The drum of a hose reel turns on a fixed 42 x 3 mm mild steel tube. We need the piece that finishes the tube's free end. Datum is its outer face; the tube starts 26 mm behind it.

- It holds a water stem that must neither turn (6 Nm) nor pull out. The stem has a 27.9 mm shank, 30 mm long, and a hexagon that rests on the datum face. A drilled spot in the shank, 8.5 mm wide, lies 7 mm behind the face.
- A hose fitting 25.4 mm across the corners passes through first.
- A standard circlip for a 42 mm shaft, 1.75 thick, holds back a spring of about 100 N. Its outer face sits 14 mm behind the datum.
- Washers bored 42.6 mm slide on over everything.

Wet conditions, 3,000 a year.

Groove, bore and screw thread all want more metal than the tube's 3 mm wall, so this is a turned mild steel ring welded to the tube's end.

The 28 mm bore fits the shank and lets the hose fitting through. Outside it is 42 mm like the tube, which leaves a 7 mm wall. An M8 set screw through that wall enters the stem's spot and stops it turning or sliding.

The circlip groove is 39.5 mm across and 1.85 wide, as the standard clip needs, with 5.75 mm of wall left under it. The screw hole ends 3 mm short of it.

At the back, an 8 mm long pilot of 35.6 mm enters the tube's 36 mm bore and lines the two up. A 2.5 mm bevel takes the weld below the surface. The bead can then be dressed flush, so the washers still slide over. Bore, groove and screw thread are masked for painting. That leaves bare mild steel in the wet, so all three are greased at assembly.

The part in CadQuery (millimetres):

```python
"""End boss."""

import cadquery as cq

CIRCLIP_GROOVE = 39.5
CIRCLIP_GROOVE_W = 1.85
ARM_D = 42
ARM_WALL = 3
BOSS_L, BOSS_PILOT, BOSS_BEVEL, BOSS_BORE = 26, 8, 2.5, 28  # welded to the tube's free end and dressed flush
BOSS_NOSE = 14
SET_SCREW_AT = 7
SET_SCREW_D = 8


def turned(outline):
    """A round piece from its (radius, z) outline."""
    return cq.Workplane("XZ").polyline(outline).close().revolve(360, (0, 0, 0), (0, 1, 0))


def boss_outline():
    r, pilot, end = ARM_D / 2, ARM_D / 2 - ARM_WALL - 0.2, -BOSS_L - BOSS_PILOT
    root, back = CIRCLIP_GROOVE / 2, -BOSS_NOSE - CIRCLIP_GROOVE_W
    return [(BOSS_BORE / 2, -0.5), (BOSS_BORE / 2 + 0.5, 0), (r - 1.5, 0), (r, -1.5), (r, -BOSS_NOSE), (root, -BOSS_NOSE), (root, back), (r, back),
            (r, BOSS_BEVEL - BOSS_L), (r - BOSS_BEVEL, -BOSS_L), (pilot, -BOSS_L), (pilot, end + 1), (pilot - 1, end), (BOSS_BORE / 2, end)]


set_screw = cq.Workplane("YZ").center(0, -SET_SCREW_AT).circle(SET_SCREW_D / 2).extrude(ARM_D)
boss = turned(boss_outline()).cut(set_screw)

result = boss
```
